When a fitter sets a robot's wrist to zero, a mark on the side of its neck should show the rough position by eye, before a gauge finds the exact one. The mark belongs midway between two M4 threads, 22 mm apart and 8 mm deep, on a flat pad that is 36 mm long and reaches 7 mm above the line through the threads; it must be seen from above that line, with screw heads of 7.6 mm beside it. Splashes, weld spatter and wiping must not wear it away, and 1,500 robots a year need one.

A painted or engraved line would vanish under spatter or a new coat of paint, so the mark is a notch cut right through the edge of a small steel plate. It is a V, 6 mm wide and 4 mm deep, midway between the holes and open upwards, so its point gives the eye a definite place.

The plate is 34 by 12 mm, which keeps it inside the pad. The screw heads end 7.2 mm from the middle, 4.2 mm clear of the V. With 4 mm of thickness the notch has visible depth, and an M4×10 screw still reaches 6 mm into the thread.

The 4.5 mm holes leave a little play to line the mark up before tightening. S235 is cut by laser, tumbled to take off the burr and powder-coated black.

The plate alone shows no angle: the notch has to be read against the housing that tilts at the end of the neck, which has no mark of its own beside it. That housing's designer is therefore asked for a pointer of 3 mm steel, bent to an L and held by two M4 screws to a flat on the rim of the housing's side case. It reaches 45 mm beyond the rim, so that its tip stands over the V's point at zero. Its back runs 8 mm out from the pad; the screw heads reach 6.2 mm, so it passes them with 1.8 mm to spare. The V's point lies 116 mm from the tilt axis, so each degree off zero moves the tip 2 mm away from it.

The model, in CadQuery:

```python
"""Mastering plate."""

import cadquery as cq

CLEAR = {3: 3.4, 4: 4.5, 5: 5.5, 6: 6.6, 8: 9, 10: 11, 12: 13.5, 16: 17.5}

MASTER_SCREWS = [(-11, 0), (11, 0)]
MASTER_T = 4
points = [(-17, -6), (17, -6), (17, 6), (3, 6), (0, 2), (-3, 6), (-17, 6)]
thickness = MASTER_T

result = (
    cq.Workplane("XY")
    .polyline(points)
    .close()
    .extrude(thickness)
    .edges("|Z and (<X or >X)")
    .fillet(2)
    .faces(">Z")
    .workplane(origin=(0, 0, thickness))
    .pushPoints(MASTER_SCREWS)
    .hole(CLEAR[4])
)
```
